A bench filtration manifold weighing 3.8 kg needs something at each end to stand on and to be carried by, with a gloved hand. The part holds a round steel boss, 31.94 mm across, level and 30 mm above the bench; the boss ends flush with the part's outer face and has a 90° dimple, 5.5 mm wide, in its underside 6 mm from that end, which must set the part's position along and around it. Clamp handles hang down to about 140 mm above the bench and fingers need room beneath them, one hand may take the whole 37 N, water, detergent and ethanol get spilt on it, it is steamed at 121 °C, and the yearly number is 3,000.

Foot and handle can be one piece, so I mill both as one plate of aluminium 6061-T6, 12 mm thick, and anodise it for the wet bench.

The plate is 140 mm wide, which puts the foot's edges 70 mm to each side of the boss. At 100 mm high it stays about 40 mm below the clamp handles.

A hand slot of 128 × 38 mm takes four gloved fingers, and its 16 mm corners suit a large cutter. The bar above it is 7 mm high. With all 37 N at its middle, taken as simply supported, it bears (37 × 128 / 4) / (12 × 7² / 6) = 12 MPa, far below the alloy's yield. Left square, the edges of the bar and the slot would be hard on a glove and the fingers in it, so I round them by 1 mm on both faces before the plate is anodised. That takes about 3% off the bar's section modulus, and the stress is still 12 MPa. The rounding runs on around the plate's outline, which leaves the foot a flat 10 mm wide.

The 32 mm bore slides over the boss with 0.06 mm of play. An M6 hole runs up from the foot in the middle of the thickness, which is 6 mm from the face, in line with the dimple. The 14 mm of metal under the bore lets a 12 mm cone-point screw sit about 4 mm clear of the bench.

The part in build123d (millimetres):

```python
"""End plate, drawn lying on its face: y runs up from the bench (y = 0), z through the thickness."""

from build123d import *

PLATE_W, PLATE_H, PLATE_T, PLATE_R = 140, 100, 12, 1.5
EDGE_R = 1  # for the gloved hand
SLOT_W, SLOT_H, SLOT_R, SLOT_Z = 128, 38, 16, 74
HEADER_D = 32
HEADER_Z = 30
SET_D = 6

with BuildPart() as plate:
    with BuildSketch():
        with Locations((0, PLATE_H / 2)):
            RectangleRounded(PLATE_W, PLATE_H, PLATE_R)
        with Locations((0, SLOT_Z)):
            RectangleRounded(SLOT_W, SLOT_H, SLOT_R, mode=Mode.SUBTRACT)
        with Locations((0, HEADER_Z)):
            Circle(HEADER_D / 2, mode=Mode.SUBTRACT)
    extrude(amount=PLATE_T)
    # Round the outline and the slot on both faces, but not the bore's closed rims
    fillet([e for e in plate.edges() if not e.is_closed and abs(e.center().Z - PLATE_T / 2) > 1], EDGE_R)
    with BuildSketch(Plane.XZ):
        with Locations((0, PLATE_T / 2)):
            Circle(SET_D / 2)
    extrude(amount=-HEADER_Z, mode=Mode.SUBTRACT)

result = plate.part
```
